This part joins a rubber tread, which spins a soccer ball, to the output shaft of a small gearbox. Datum: the outer face of the gearbox's bearing, on the shaft's axis.

- The shaft is 8 mm round up to 18.5 mm from the datum. There it steps down to a hexagon, 5.95 mm across flats, which ends at 30 mm with an M3 thread.
- The bearing's inner ring is 10.6 mm in diameter outside. Its outer ring has an 18 mm flange flush with the datum and stands still.
- The tread has a 44 mm bore, is 28 mm wide and starts 2.5 mm from the datum. It is glued on.
- Torque is 0.41 N m at peak; the ball presses with up to 20 N.
- The tread must come off with a hand tool.
- Quantity: 12 a year.

The hub is one piece turned from 6061 bar, anodised, with a broached hexagon. A spoked hub would cost another setup. A hollow one would not: a recess turned from the gearbox side along with the nose, from 14 to 38 mm in diameter and 20 mm deep, would save about 53 g of the hub's 112 g. The brief sets no limit on mass, so the hub stays solid and saves the turning time.

The bore is 8.1 mm up to the shaft's step and a 6 mm hexagon beyond it. The hexagon's corners are 6.9 mm apart, so the broach runs out freely into the round bore. An M3 screw and washer pull the hub against the step; the shaft ends 0.5 mm inside the hub, so the screw really clamps.

Towards the gearbox, a nose 10.4 mm in diameter faces only the turning inner ring, 0.2 mm away. The wide part stays 2.5 mm clear of the still flange.

The 44 mm seat gives the glue about 3,700 mm². At 0.41 N m that is only 19 N of shear, so a plain cylinder is enough.

CAD program (OpenSCAD, mm):

```openscad
// Dribbler hub. Z runs outward along the shaft from the middle of the gearbox; the bearing's outer face, the brief's datum, is at z = 21.5.

$fn = 96;

gearbox_size = [41, 64];
tread_bore = 44;
tread_z = [24, 52];
dribbler_hex = [6, 40];

nose = gearbox_size[0] / 2 + 1.2;
nose_diameter = 10.4;
shaft_bore = 8.1;
chamfer = 0.5;
eps = 0.01;


// A hexagon on Z, sized across its flats, with a corner on +x.
module hexagon(flats, span) {
    translate([0, 0, span[0]])
        cylinder(h = span[1] - span[0], r = flats / 2 / cos(30), $fn = 6);
}


// The hub's outside: the nose against the bearing, and the chamfered seat for the tread.
module body() {
    r = tread_bore / 2;
    rotate_extrude()
        polygon([
            [0, nose],
            [nose_diameter / 2, nose],
            [nose_diameter / 2, tread_z[0]],
            [r - chamfer, tread_z[0]],
            [r, tread_z[0] + chamfer],
            [r, tread_z[1] - chamfer],
            [r - chamfer, tread_z[1]],
            [0, tread_z[1]]
        ]);
}


module dribbler_hub() {
    difference() {
        body();
        translate([0, 0, nose - eps])
            cylinder(h = dribbler_hex[1] - nose + eps, d = shaft_bore);
        hexagon(dribbler_hex[0], [dribbler_hex[1] - eps, tread_z[1] + eps]);
    }
}


dribbler_hub();
```
